In a telescopic robot arm this part ties the inner stage, a 40 x 40 mm tube, to a 15 mm toothed belt that pulls it along its length with up to 0.6 kN. From the tube's axis, the belt's middle lies 52.5 mm to the side and its tooth land 34.3 mm toward the outer stage, with the 1.6 mm thick back facing the tube; a toothed plate of 30 x 40 mm clamps it there by four M4 screws on 21 x 25 mm, and the tube's side has two M5 threads 20 mm apart along its centre line. The outer stage's edge comes within 30 mm of the axis and 36 mm to the side, a 20 mm safety pad stops the falling inner stage, 55 J, under this part, centred 19 mm toward the outer stage in line with the belt, and 400 a year must fit left and right arms alike.

The belt and the tube lie on two sides of the outer stage's edge, so the bracket steps round it: an 8 mm foot on the tube, a 19 mm thick neck, and a head that reaches the belt. It clears that edge by 1.7 mm in one direction and 1.5 mm in the other. I mill it from a 6061 block, 40 mm high like the toothed plate. Since it is the same above and below its middle, it can be turned over for the opposite arm.

The belt's back lies in a pocket 1.4 mm deep, so the clamp squeezes the 1.6 mm back by 0.2 mm before the metal meets. The pocket is 16 mm wide: such belts can come 0.5 mm wider than their 15 mm, and a pocket of just 15 mm would pinch them. That still leaves 0.5 mm to the M4 threads. The M4 threads are almost 12 mm deep. The head's flat underside covers all of the safety pad but 0.3 mm at its rim.

The joint to the tube is the weak spot. The belt pulls 34 mm off the screws' middle, so the twist alone puts 0.6 x 34 / 20 = 1.0 kN across each M5. The 55 J catch loads them far harder, and must be tested.

CAD program (CadQuery, mm):

```python
"""Tow bracket. Ties the inner stage's tube to the toothed belt that pulls it.

The origin lies on the tube's axis, halfway up the bracket; x points away from the outer stage, y toward the belt's side, z along the tube.
"""

import math
import cadquery as cq

PITCH = {3: 0.5, 4: 0.7, 5: 0.8, 6: 1, 8: 1.25, 10: 1.5, 12: 1.75, 16: 2}
CLEARANCE = {3: 3.4, 4: 4.5, 5: 5.5, 6: 6.6, 8: 9, 10: 11, 12: 13.5, 16: 18}
PLATE = 15
EG20_HEIGHT = 28
EG15_HEIGHT = 24
SEAT = 1
TOOTH_PITCH = 5
BACKING = 1.6
PITCH_LINE = 0.57
DOUBLING_BELT = 15
SQUEEZE = 0.2  # a clamp stands this far off its seat when it first bears on the belt
DOUBLING_TEETH = 28
DOUBLING_RADIUS = round(DOUBLING_TEETH * TOOTH_PITCH / 2 / math.pi - PITCH_LINE, 2)
DOUBLING_WIDTH = 19
DOUBLING_COLLAR = 7
CROSS_W = 80
CROSS_X = -4
PLATE_X = CROSS_X + CROSS_W / 2 - SEAT + EG20_HEIGHT + PLATE
GRIP_L = 40
GRIP_W = 30
GRIP_SCREW = 4
MID_X = PLATE_X + EG20_HEIGHT
MID_W = 72
MID_BOX = 26
DOUBLING_X = 14
DOUBLING_V = MID_W / 2 + DOUBLING_COLLAR + DOUBLING_WIDTH / 2
FINAL_W = 40
FINAL_X = MID_X + MID_BOX + EG15_HEIGHT + FINAL_W / 2
TOW_T = 8
TOW_L = 25
TOW_SCREWS = [(0, -10), (0, 10)]

half, land = FINAL_W / 2, MID_X + DOUBLING_X + DOUBLING_RADIUS - FINAL_X
near, far = DOUBLING_V - GRIP_W / 2, DOUBLING_V + GRIP_W / 2

bracket = (
    cq.Workplane("XY")
    .polyline([(land + 6, half), (half, half), (half, half + TOW_T), (land + TOW_L, half + TOW_T),
               (land + TOW_L, far), (land + SQUEEZE, far), (land + SQUEEZE, near), (land + 6, near)])
    .close()
    .extrude(GRIP_L / 2, both=True)
)

# belts can come 0.5 mm wider
belt = cq.Workplane("XY", origin=(land, DOUBLING_V, 0)).box(
    BACKING, DOUBLING_BELT + 2 * 0.5, GRIP_L, centered=(False, True, True)
)
bracket = bracket.cut(belt)

# Tapped holes at their major diameter; a blind one has its core hole two pitches deeper.
grip = cq.Workplane("YZ", origin=(land, DOUBLING_V, 0))
bracket = (
    bracket.copyWorkplane(grip)
    .rarray(21, 25, 2, 2)
    .circle(GRIP_SCREW / 2)
    .cutBlind(12)
    .copyWorkplane(grip)
    .rarray(21, 25, 2, 2)
    .circle(round(GRIP_SCREW - PITCH[GRIP_SCREW], 1) / 2)
    .cutBlind(12 + 2 * PITCH[GRIP_SCREW])
)

# Clearance holes
bracket = (
    bracket.copyWorkplane(cq.Workplane("XZ", origin=(0, half, 0)))
    .pushPoints(TOW_SCREWS)
    .circle(CLEARANCE[5] / 2)
    .cutBlind(-TOW_T)
)

result = bracket
```
